One part joins a 24 kg, 9,000 rpm rotor to its drive. Heights (mm) are from the drive cone's mouth.

- Drive: cone 46 to 28 mm, 25° a side; two 5 mm radial pins below, 20 N m, rotor lowered blind; pawls catch at 24 in a 37 mm room up to 34.
- Rotor core: 32 mm bore, 42 to 94; 25° cone, apex at 94; slot for two 6 mm dowels at 45.5.
- Nut: M30 x 1.5 above 94; 27.6 mm bore over a 1.5 mm cord at 114.
- Lid screw: M16 x 2, 112.5 to 129.5; 17.9 mm journal from 133 up, sealed at 138; pulls 20 kN.
- Release pin: 8 mm; 11 mm clip stops at 41; 10.5 mm spring stands at 75.
- Four 6 x 3 mm magnets face down at height 0, radius 35: 0°, 60°, 180°, 240°.

Allow for final balancing. Wet, steamed at 121 °C. 800 yearly.

Wear on the cone, steam and a 20 kN pull point to 17-4PH, turned from aged bar. The worst section is the post at its seal groove, 25.2 mm outside and 16 inside: 20,000 / 298 = 67 MPa.

Both cones are ground in one holding, so the rotor's axis follows the drive's.

Twelve dogs hang below the cone, with 6 mm gaps for the 5 mm pins. Their points, sloped 30° a side, turn the rotor into line however it is lowered. Above the throat, the ledge rises outward at 8°, so pawls that swing out wedge the rotor down.

The head is 84 mm across to give the magnets' pockets a rim of about 4 mm. Between them, three M8 holes take set screws chosen by length for the last balance.

Upward come the cone and shaft for the core, the nut's thread with its relief, and a 27.5 mm post. The post's 18 mm counterbore takes the lid screw's seal. Below, an 8.2 mm bore guides the pin for 34 mm.

CAD program (CadQuery, mm):

```python
"""Hub."""

from math import radians, tan
import cadquery as cq

BOSS_Z = 100
CROWN_WALL = 8
INSERT_BORE = 32
INSERT_H = 52
INSERT_Z = BOSS_Z - CROWN_WALL
CLAMP_Z = INSERT_Z + INSERT_H
CENTRING_D, CENTRING_SLOPE = 42, tan(radians(25))  # the cone's apex lies in the clamping face, so that heat leaves the preload alone
HUB_Z = 50
HEAD_D, HEAD_SIDE, HEAD_TOP_D = 84, 22, 60
HEAD_H, HUB_CLAMP = INSERT_Z - 1 - HUB_Z, CLAMP_Z - HUB_Z
PIN_D = 6
PIN_R = 12.5
PIN_Z = HEAD_H + 4.5
SHAFT_D = INSERT_BORE - 0.02
COLLAR_THREAD = 30
COLLAR_GRIP = 12
POST_D, POST_Z, POST_BORE, POST_BORE_DEEP = 27.5, 191, 18, 10
HUB_GROOVE_D, HUB_SEAL_Z = 25.2, HUB_CLAMP + 20
HUB_H = POST_Z - HUB_Z
LID_THREAD, LID_PITCH, LID_TAP_DEEP = 16, 2, 34  # M16 x 2
CODE_R, MAGNET_D, MAGNET_H, MAGNET_ANGLES = 35, 6, 3, (0, 60, 180, 240)
POCKET_D, POCKET_DEEP, PIN_HOLE = MAGNET_D + 0.1, MAGNET_H + 0.2, (PIN_D - 0.02, CENTRING_D / 2 - PIN_R + 1)
TRIM_ANGLES = (90, 210, 330)
TRIM_HOLE = (6.8, 20, 8, 16)
DOGS, DOG_D, DOG_H, DOG_GAP, DOG_ROOT, DOG_FLANK, DOG_SLOPE = 12, 56, 13.5, 6, 0.8, 5.3, tan(radians(30))  # pointed, so that the pins turn the rotor into line
TAPER_D, THROAT_D, TAPER_SLOPE = 46, 28, tan(radians(25))  # too steep to stick
TAPER_TOP = (TAPER_D - THROAT_D) / 2 / TAPER_SLOPE
LOCK_Z, LOCK_SLOPE, PAWL_ROOM_D, PAWL_ROOM_TOP = 24, tan(radians(8)), 37, 34  # the pawls climb this ramp and wedge the rotor down
CLIP_ROOM_D, CLIP_ROOM_TOP, GUIDE_D, GUIDE_TOP = 16, 41, 8.2, 75
GROOVE_W = 2


def cut_around(body, tool, angles):
    """The body, cut by the tool at each of these angles about the axis."""
    for angle in angles:
        body = body.cut(tool.rotate((0, 0, 0), (0, 0, 1), angle))
    return body


def drilled(d, deep, thread=0, thread_deep=0):
    """Room of a drilled and perhaps tapped hole, down from z = 0."""
    tapped = [(d / 2, -thread_deep), (thread / 2, -thread_deep), (thread / 2, 0)] if thread else [(d / 2, 0)]
    return (
        cq.Workplane("XZ")
        .polyline([(0, 0), (0, -deep - d / 2 / tan(radians(59))), (d / 2, -deep), *tapped])
        .close()
        .revolve(360, (0, 0, 0), (0, 1, 0))
    )


def on_cone(d, apex):
    """Where the centring cone has this diameter."""
    return d / 2, apex - d / 2 / CENTRING_SLOPE


HUB_SEAT = [on_cone(CENTRING_D, HUB_CLAMP), on_cone(SHAFT_D, HUB_CLAMP), (SHAFT_D / 2, HUB_CLAMP - 6)]
HUB_POST = [(COLLAR_THREAD / 2, HUB_CLAMP - 4), (COLLAR_THREAD / 2, HUB_CLAMP + COLLAR_GRIP - 1), (POST_D / 2, HUB_CLAMP + COLLAR_GRIP),
            (POST_D / 2, HUB_H - 0.3), (POST_D / 2 - 0.3, HUB_H)]
HUB_MOUTH = [(POST_BORE / 2 + 1, HUB_H), (POST_BORE / 2, HUB_H - 2), (POST_BORE / 2, HUB_H - POST_BORE_DEEP)]
HUB_TAPER = [(TAPER_D / 2, 0), (THROAT_D / 2, TAPER_TOP), (THROAT_D / 2, LOCK_Z)]
HUB_ENTRY = [(TAPER_D / 2 + 1.5, -DOG_H), (TAPER_D / 2 + 0.5, 1 - DOG_H), (TAPER_D / 2 + 0.5, -0.5)]
RAMP_TOP = LOCK_Z + (PAWL_ROOM_D - THROAT_D) / 2 * LOCK_SLOPE
HUB_GROOVES = {"thread relief": (COLLAR_THREAD - 2.2, 4, HUB_CLAMP - 2), "O-ring groove": (HUB_GROOVE_D, GROOVE_W, HUB_SEAL_Z)}

point = DOG_H - DOG_ROOT - DOG_FLANK
flank = [(DOG_GAP / 2, -DOG_ROOT), (DOG_GAP / 2, point - DOG_H), (DOG_GAP / 2 + point * DOG_SLOPE, -DOG_H)]
gap = (
    cq.Workplane("YZ")
    .polyline(flank + [(-y, z) for y, z in reversed(flank)])
    .close()
    .extrude(DOG_D / 2 + 1)
)

hub = (
    cq.Workplane("XZ")
    .moveTo(DOG_D / 2, -DOG_H)
    .lineTo(DOG_D / 2, -0.5)
    .tangentArcPoint((0.5, 0.5))
    .lineTo(HEAD_D / 2 - 0.5, 0)
    .lineTo(HEAD_D / 2, 0.5)
    .lineTo(HEAD_D / 2, HEAD_SIDE)
    .lineTo(HEAD_TOP_D / 2, HEAD_H)
    .lineTo(CENTRING_D / 2 + 1, HEAD_H)
    .tangentArcPoint((-1, 1))
    .polyline([*HUB_SEAT, *HUB_POST, *HUB_MOUTH, (0, HUB_H - POST_BORE_DEEP), (0, PAWL_ROOM_TOP),
               (PAWL_ROOM_D / 2, PAWL_ROOM_TOP), (PAWL_ROOM_D / 2, RAMP_TOP), *HUB_TAPER[::-1], *HUB_ENTRY[::-1]],
              includeCurrent=True)
    .close()
    .revolve(360, (0, 0, 0), (0, 1, 0))
)
for d, width, z in HUB_GROOVES.values():
    hub = hub.cut(cq.Workplane("XY", origin=(0, 0, z - width / 2)).circle(d / 2 + 5).circle(d / 2).extrude(width))
hub = cut_around(hub, gap, [360 / DOGS * i for i in range(DOGS)])
hub = hub.cut(cq.Workplane("XY").circle(CLIP_ROOM_D / 2).extrude(CLIP_ROOM_TOP))
hub = (
    hub.faces(">Z").workplane(origin=(0, 0, HUB_H)).hole(GUIDE_D)
    .faces(">Z").workplane(origin=(0, 0, HUB_H)).hole(LID_THREAD - LID_PITCH, HUB_H - GUIDE_TOP)
    .faces(">Z").workplane(origin=(0, 0, HUB_H)).hole(LID_THREAD, LID_TAP_DEEP)
)

pin_hole = drilled(*PIN_HOLE).rotate((0, 0, 0), (0, 1, 0), 90).translate((CENTRING_D / 2, 0, PIN_Z))
hub = cut_around(hub, pin_hole, (0, 180))
trim_hole = drilled(*TRIM_HOLE).rotate((0, 0, 0), (1, 0, 0), 180).translate((CODE_R, 0, 0))
hub = cut_around(hub, trim_hole, TRIM_ANGLES)
pocket = cq.Workplane("XY").center(CODE_R, 0).circle(POCKET_D / 2).extrude(POCKET_DEEP)
hub = cut_around(hub, pocket, MAGNET_ANGLES)

result = hub
```
